We need 40 pins a year for the drive of two wafer-guarding arms. An air cylinder pushes a crosshead to and fro; at each end of it, a pin in a cross slot swings one arm's lever through 58°.

Measure heights in mm from the underside of the crosshead's web:
- Web: 0 to 6, with a slot 7.1 wide in which the pin slides and turns, dry.
- Sleeve round the pin: 6.3 to 42.9, bore 5.1, outside 8, with a foot 16 across over the web.
- Lever: 42.9 to 47.9, tapped M5 right through.
- A fixed beam lies above the lever, at 49. The deck lies below, at -4.

The cylinder gives 100 N at most. If one arm jams, its pin takes it all, sideways at height 3. Wafers stand open nearby in ISO class 2 air, so nothing may rust or flake.

The long reach up to the lever is the difficulty. Alone, its M5 thread would see 100 N x 39.9 mm / 6.4 mm³, about 620 MPa, at the lever's underside, and 303 yields at about 240. So the pin works as a bolt: a 7 mm collar pulls the sleeve against the lever, and the sleeve's 8 mm body takes most of the bending as long as the joint is tight. Rubbing in the slot could work the thread loose, so it takes a cleanroom thread locker.

The collar is 6.6 mm long for a 6 mm web. The web therefore runs 0.3 mm clear of the 16 mm head and of the sleeve's foot. In the slot the collar has 0.1 mm of play.

The head is only 2 mm thick, which leaves 1.7 mm over the deck, and has a screwdriver slot. The thread ends flush with the lever's top, clear of the beam.

Turned 303 cuts easily and needs no plating. The slender shank is finished in short lengths, thread first.

The part in build123d (millimetres):

```python
"""Drive pin."""

from build123d import *

PORT_PLANE = 162
DOOR_T = 19
DOOR_Z = PORT_PLANE - DOOR_T
BRACKET_H = 22
BRACKET_Z = DOOR_Z - BRACKET_H
CROSS_Z = 72
CROSS_WEB = 6
ARM_LEVER_T = 5
ARM_LEVER_Z = BRACKET_Z - 1.1 - ARM_LEVER_T
DRIVE_PIN_D = 7
DRIVE_PIN_PLAY = 0.3
DRIVE_HEAD_T = 2


def block(x0, x1, y0, y1, z0, z1, mode=Mode.ADD):
    """A box, by its faces."""
    with Locations(((x0 + x1) / 2, (y0 + y1) / 2, (z0 + z1) / 2)):
        Box(abs(x1 - x0), abs(y1 - y0), abs(z1 - z0), mode=mode)


def barrel(d, z0, z1, mode=Mode.ADD):
    """A diameter, between two heights."""
    with Locations((0, 0, (z0 + z1) / 2)):
        Cylinder(d / 2, abs(z1 - z0), mode=mode)


def rims(part):
    """The outer edges of a turned piece's two ends."""
    return [edge for k in (0, -1) for edge in part.faces().filter_by(Axis.Z).sort_by(Axis.Z)[k].outer_wire().edges()]


with BuildPart() as pin:
    barrel(16, -DRIVE_PIN_PLAY - DRIVE_HEAD_T, -DRIVE_PIN_PLAY)
    barrel(DRIVE_PIN_D, -DRIVE_PIN_PLAY, CROSS_WEB + DRIVE_PIN_PLAY)
    barrel(5, 0, ARM_LEVER_Z + ARM_LEVER_T - CROSS_Z)  # M5 at its end
    chamfer(rims(pin), 0.5)
    block(-8, 8, -1, 1, -DRIVE_PIN_PLAY - DRIVE_HEAD_T, -DRIVE_PIN_PLAY - 0.8, Mode.SUBTRACT)  # screwdriver slot

result = pin.part
```
